- Job: carries the roof of a plastic housing over a lifting mechanism. Twelve of these stand in each robot.
- Below: a steel plate 6 mm thick, reached from its underside before the unit is mounted. Its underside must stay flat.
- Above: the housing's roof, ABS 4 mm thick, reached from outside. Its underside is 115 mm above the plate.
- At the tightest place the flat of the roof ends 7 mm from the post's axis, where it curves into the wall.
- Load: somebody leans or kneels on the housing, 1,000 N on one post.
- The housing comes off for service while the posts stay.
- Indoors, dry.
- Needed: 2,400 a year.

Height is given, so diameter and ends are what I choose. The roof's flat ends 7 mm from the axis, which allows a radius of 6 mm with a little to spare. A 12 mm drawn bar of 6061-T6 therefore needs no turning on its outside. It is cut to 115 mm, faced and tapped M5 at both ends.

Strength does not decide. Under 1,000 N the section round the thread sees about 11 MPa, and it would yield, near 25 kN, before it buckles. What the diameter does give is 3.5 mm of metal round the M5 thread, and a broad seat under the plastic.

Both threads are 13 mm deep. A 16 mm countersunk screw through the plate enters 10 mm and leaves the underside flat. A 12 mm screw through the roof enters 8 mm. Both ends are alike, so a post cannot go in the wrong way up.

The model, in build123d:

```python
"""Housing post."""

import math
from build123d import *

BASE_H = 300
HOUSING_TOP = 425
HOUSING_T = 4
POST_D = 12
ROD_THREAD = 13
PLATE_T = 6
PLATE_TOP = BASE_H + PLATE_T
PITCH = {3: 0.5, 4: 0.7, 5: 0.8, 6: 1, 8: 1.25, 10: 1.5, 12: 1}
X, Y, Z = Vector(1, 0, 0), Vector(0, 1, 0), Vector(0, 0, 1)
CUT = Mode.SUBTRACT


def slab(sketch, axis, start, end, mode=Mode.ADD):
    """Extrudes a sketch along an axis. Its two directions are y, z along X; x, z along Y; x, y along Z."""
    plane = Plane.YZ.offset(start) if axis is X else Plane.XZ.offset(-start) if axis is Y else Plane.XY.offset(start)
    extrude(plane * sketch, amount=abs(end - start), dir=axis * math.copysign(1, end - start), mode=mode)


def rounds(d, axis, spots, start, end, mode=Mode.ADD):
    """Round bosses along an axis, at spots given as for slab."""
    with BuildSketch(mode=Mode.PRIVATE) as circles:
        with Locations(*spots):
            Circle(d / 2)
    slab(circles.sketch, axis, start, end, mode)


def holes(d, axis, spots, start, end):
    rounds(d, axis, spots, start, end, CUT)


def tapped(d, axis, spots, face, depth):
    """Blind tapped holes, drilled three pitches deeper than the thread. The sign of depth gives their way."""
    holes(d, axis, spots, face, face + depth)
    holes(round(d - PITCH[d], 1), axis, spots, face, face + depth + math.copysign(3 * PITCH[d], depth))


ORIGIN = [(0, 0)]

high = HOUSING_TOP - HOUSING_T - PLATE_TOP
with BuildPart() as post:
    rounds(POST_D, Z, ORIGIN, 0, high)
    tapped(5, Z, ORIGIN, 0, ROD_THREAD)
    tapped(5, Z, ORIGIN, high, -ROD_THREAD)

result = post.part
```
